The steered wheel unit of a field robot needs a top deck, 40 a year, that ties its parts together and carries the steering drive. Measured from the steering axis (x across, y along), it sits on a bearing housing with a 60 mm spigot and four M6 threads on a 76 mm circle, at 45 degrees; on a drive plate with M6 threads at x −107, y −90 and 88; and on an electronics box with M6 threads at x 67, y −76 and 186. A gearbox hangs below at y 251.7, with a 50 mm spigot and M6 threads at ±37 across and ±23 along, and must shift 4 mm to tighten its belt. The belt pulls with up to 1.1 kN, 34.5 mm above the deck's underside. Covers 100 mm wide stand on top from y −195 to 298, on M5 screws at x 0, y −170, −110, 100 and 165. Outdoor use.

Everything here meets one plane, so the deck is a flat 8 mm plate of 6061-T6, cut by laser, then drilled and tapped in a jig.

Its outline joins two shapes. A strip as wide as the covers closes them from below and reaches out to the gearbox; a broader field round the steering axis covers the drive plate's and the box's screws. The rest is cut away.

The belt's pull acts 30.5 mm above the plate's middle and bends the strip with 1,100 × 30.5 = 33.6 N m. The strip is weakest across the slot for the gearbox's spigot, which leaves 100 − 50.4 = 49.6 mm of its width: on a 49.6 × 8 section the full moment is 63 MPa, against a yield strength of about 240 MPa. That leaves ample margin, and the thickness gives the M5 cover screws ten turns of thread.

The gearbox's spigot and its four screws run in slots with 4 mm of travel along the belt, so the belt is tightened by sliding the gearbox. A 60.3 mm hole centres the deck on the bearing housing.

The part in FreeCAD (millimetres):

```python
"""Upper deck."""

import math
import FreeCAD as App
import Part
from FreeCAD import Vector

UPPER_DECK_T = 8
DECK_FRONT, DECK_STEP, DECK_BACK = -100, 100, 195
COVER_CORNER = 20
TOP_W = 100
TOP_FRONT = -195
TOP_BACK = 298
TOP_SCREWS = (-170, -110, 100, 165)
HOUSING_PILOT = 60
HOUSING_PCD = 76
STEER_BELT = dict(pitch=8, teeth=90, large=32, small=22, width=30)  # HTD 720-8M-30
GEARBOX_HOLES = (74, 46)  # across and along the pod, so that a driver passes the belt
PLATE_X = -102
PLATE_T = 10
PLATE_SCREWS = (-90, 88)
CASE_X = PLATE_X - PLATE_T
BOX_X = 48
BOX_Y = 55
BOX_DEPTH = 38
BOX_SCREWS = (-131, 131)
CLEAR = {3: 3.4, 4: 4.5, 5: 5.5, 6: 6.6, 8: 9, 10: 11}


def polar(r, angle, centre=(0, 0)):
    return centre[0] + r * math.cos(math.radians(angle)), centre[1] + r * math.sin(math.radians(angle))


def ring_of(pcd, count, first=0):
    return [polar(pcd / 2, first + 360 * k / count) for k in range(count)]


def corners_of(w, h=None, centre=(0, 0)):
    return [(centre[0] + i * w / 2, centre[1] + j * (h or w) / 2) for i in (-1, 1) for j in (-1, 1)]


def centres(pitch, teeth, large, small, **_):
    """The distance between the wheels of a belt."""
    straight, step = pitch * (teeth - (large + small) / 2), pitch * (large - small) / (2 * math.pi)
    return round((straight + math.sqrt(straight ** 2 - 8 * step ** 2)) / 4, 1)


GEARBOX_Y = centres(**STEER_BELT)


def outline(*points):
    """A plate of the deck's thickness; a third number rounds that corner."""
    corners = [Vector(p[0], p[1], -UPPER_DECK_T / 2) for p in points]
    plate = Part.Face(Part.makePolygon(corners + corners[:1])).extrude(Vector(0, 0, UPPER_DECK_T))
    for p in points:
        if len(p) > 2:
            corner = Vector(p[0], p[1], 0)
            plate = plate.makeFillet(p[2], [e for e in plate.Edges if e.CenterOfMass.distanceToPoint(corner) < 0.01])
    return plate


def pierce(d, points):
    return [Part.makeCylinder(d / 2, UPPER_DECK_T + 2, Vector(x, y, -UPPER_DECK_T / 2 - 1)) for x, y in points]


def slot(length, d, x, y):
    """A cutter for a slot along Y, with its length between the centres of its ends."""
    r, h, z = d / 2, length / 2, -UPPER_DECK_T / 2 - 1
    a, b = Vector(x + r, y - h, z), Vector(x + r, y + h, z)
    c, e = Vector(x - r, y + h, z), Vector(x - r, y - h, z)
    wire = Part.Wire([
        Part.LineSegment(a, b).toShape(),
        Part.Arc(b, Vector(x, y + h + r, z), c).toShape(),
        Part.LineSegment(c, e).toShape(),
        Part.Arc(e, Vector(x, y - h - r, z), a).toShape(),
    ])
    return Part.Face(wire).extrude(Vector(0, 0, UPPER_DECK_T + 2))


def cover_plan(start, end, width):
    """A cover seen from above, with its corners cut off at either end."""
    w, c = width / 2, COVER_CORNER
    return outline((-w, start + c), (c - w, start), (w - c, start), (w, start + c),
                   (w, end - c), (w - c, end), (c - w, end), (-w, end - c))


def deck_holes():
    return pierce(HOUSING_PILOT + 0.3, [(0, 0)]) + pierce(
        CLEAR[6],
        ring_of(HOUSING_PCD, 4, 45)
        + [(PLATE_X - PLATE_T / 2, y) for y in PLATE_SCREWS]
        + [(BOX_X + BOX_DEPTH / 2, BOX_Y + y) for y in BOX_SCREWS])


inner, outer = CASE_X - 4, BOX_X + BOX_DEPTH
deck = cover_plan(TOP_FRONT, TOP_BACK, TOP_W)
deck = deck.fuse(outline((inner, DECK_FRONT, 6), (outer, DECK_FRONT, 8), (outer, DECK_BACK, 4), (0, DECK_BACK), (0, DECK_STEP), (inner, DECK_STEP, 6))).removeSplitter()

holes = deck_holes()
holes += pierce(5, [(0, y) for y in TOP_SCREWS])
# slots tighten the belt
holes.append(slot(4, 50.4, 0, GEARBOX_Y))
holes += [slot(4, CLEAR[6], x, y) for x, y in corners_of(*GEARBOX_HOLES, centre=(0, GEARBOX_Y))]

result = deck.cut(holes)
Part.show(result)
```
